To measure its travel, a small robot watches the inner face of each wheel with an infrared reflective sensor, 10 mm away. The sensor looks at a radius of 17.1 mm and sees a spot about 9 mm wide. This part gives it the dark fields of the pattern; the light ones are a white film ring of 52 mm diameter, already on the wheel, to which it sticks.

The wheel measures 62 mm over its tyre, and travel must be counted in steps of 20 mm or less. An 18 mm hub stands up through the centre. The tips of four M3 screws end level with the wheel's face on a 44 mm circle, the first at 45° and the rest at quarter turns, and must stay uncovered. Use is indoors and dry, and 2,000 are needed a year.

One turn is π x 62 = 195 mm, so at least ten edges are needed. At the sensor's radius the circle is 107 mm long, which gives twelve fields of 9 mm, each as wide as the spot. Fourteen would be 7.7 mm wide, and the spot would always see some of the next field. Six dark fields therefore give twelve edges, one each 16.2 mm.

The six are joined at the middle into one star, so they keep their spacing and go on in one piece. They part at a radius of 12.5 mm, just inside the spot's inner edge, and run out nearly to the white ring's rim: their ends are cut straight, and stop 0.9 mm short of it at the middle, well outside the spot.

An 18.4 mm bore lets the hub centre the star. Two of its arms have 3.6 mm holes over screw tips, by which it is lined up; the other two tips fall in white fields. Black PET film, 0.2 mm thick, is die-cut, with corners rounded to 0.5 mm. How dark it looks in infrared has to be tested.

The model, in build123d:

```python
"""Encoder sticker."""

from build123d import *

HUB_D = 18
RIM_PCD = 44
SCREW_ANGLE = 45  # the first screw's tip, from the x axis
STICKER_D, STICKER_T = 52, 0.2  # the white ring's diameter, to which the arms' corners are drawn; the film's thickness
STICKER_BORE = HUB_D + 0.4  # the hub centres it
STICKER_HOLE = 3.6  # spares the rim screws' tips, which clock it
SECTORS, SECTOR_ROOT, SECTOR_CORNER = 6, 12.5, 0.5  # black ones; each field is 9 wide where it is read, as wide as the sensor's spot


def sector_corners():
    """Once round the black sectors."""
    radii = (SECTOR_ROOT, STICKER_D / 2)
    return [tuple(Vector(r, 0).rotate(Axis.Z, 180 * n / SECTORS))[:2] for n in range(2 * SECTORS) for r in radii[::-1 if n % 2 else 1]]


with BuildPart() as sticker:
    with BuildSketch() as star:
        Polygon(*sector_corners(), align=None)
        fillet(star.vertices(), SECTOR_CORNER)
        Circle(STICKER_BORE / 2, mode=Mode.SUBTRACT)
        with PolarLocations(RIM_PCD / 2, 4, SCREW_ANGLE):
            Circle(STICKER_HOLE / 2, mode=Mode.SUBTRACT)
    extrude(amount=STICKER_T)

result = sticker.part
```
